A return spring pushes on the tail of a hardened steel plunger in a vacuum slit. The spring's far end sits in a screwed cap, so fitting the cap twists the spring. As little of that twist as possible may reach the plunger. Design the piece between spring and plunger.

Datum: the plunger's flat tail face, 7.2 mm across, with a central hole 1.6 mm wide and 2.5 mm deep. The spring is 10 mm outside, of 1.3 mm wire, and its first coil should rest 1.5 mm from the tail face. It pushes with 37 to 59 N and must stay centred. The piece runs inside a 13 mm bore, moves 7.5 mm with the plunger, and lives in vacuum with bakes at 100 °C. Quantity: 60 a year.

Friction passes on less twist the closer to the axis it acts, so this seat stands on a small pivot instead of its face. With friction at 0.15, 59 N on the whole tail face would pass on about 21 N mm. On a tip 1.1 mm across it is about 3 N mm.

The pivot is 1.5 mm thick and 2.8 mm long. It bottoms in the 2.5 mm hole and holds the button 0.3 mm clear of the tail. The tip carries 59 N on 0.95 mm², about 62 MPa, which phosphor bronze bears; it also runs well against hardened steel.

The button is 10 mm across, like the spring, and 1.2 mm thick, which puts the first coil at 1.5 mm. A 7 mm spigot, 3 mm long, centres the coil with 0.2 mm of play a side. All of it is turned on one axis.

The part in build123d (millimetres):

```python
"""Spring seat. Turns on its pivot, so the cap winds little torque into the plunger.

z = 0 is the button's face on the pivot's side; the plunger's tail face lies at z = -0.3, and the spring toward +z.
"""

from build123d import *

PIVOT_D = 1.6
PIVOT_DEPTH = 2.5
BUTTON_D, BUTTON_T, BUTTON_GAP, SPIGOT_D, SPIGOT_L = 10, 1.2, 0.3, 7, 3
PIVOT_TIP = -BUTTON_GAP - PIVOT_DEPTH
BUTTON_PIVOT = [(PIVOT_D - 0.5, PIVOT_TIP), (PIVOT_D - 0.1, PIVOT_TIP + 0.2), (PIVOT_D - 0.1, 0), (BUTTON_D, 0)]


def turned(*corners):
    with BuildPart() as piece:
        with BuildSketch(Plane.XZ):
            Polygon(*[(d / 2, z) for d, z in corners], align=None)
        revolve(axis=Axis.Z)
    return piece.part


result = turned((0, PIVOT_TIP), *BUTTON_PIVOT, (BUTTON_D, BUTTON_T), (SPIGOT_D, BUTTON_T), (SPIGOT_D, BUTTON_T + SPIGOT_L),
              (0, BUTTON_T + SPIGOT_L))
```
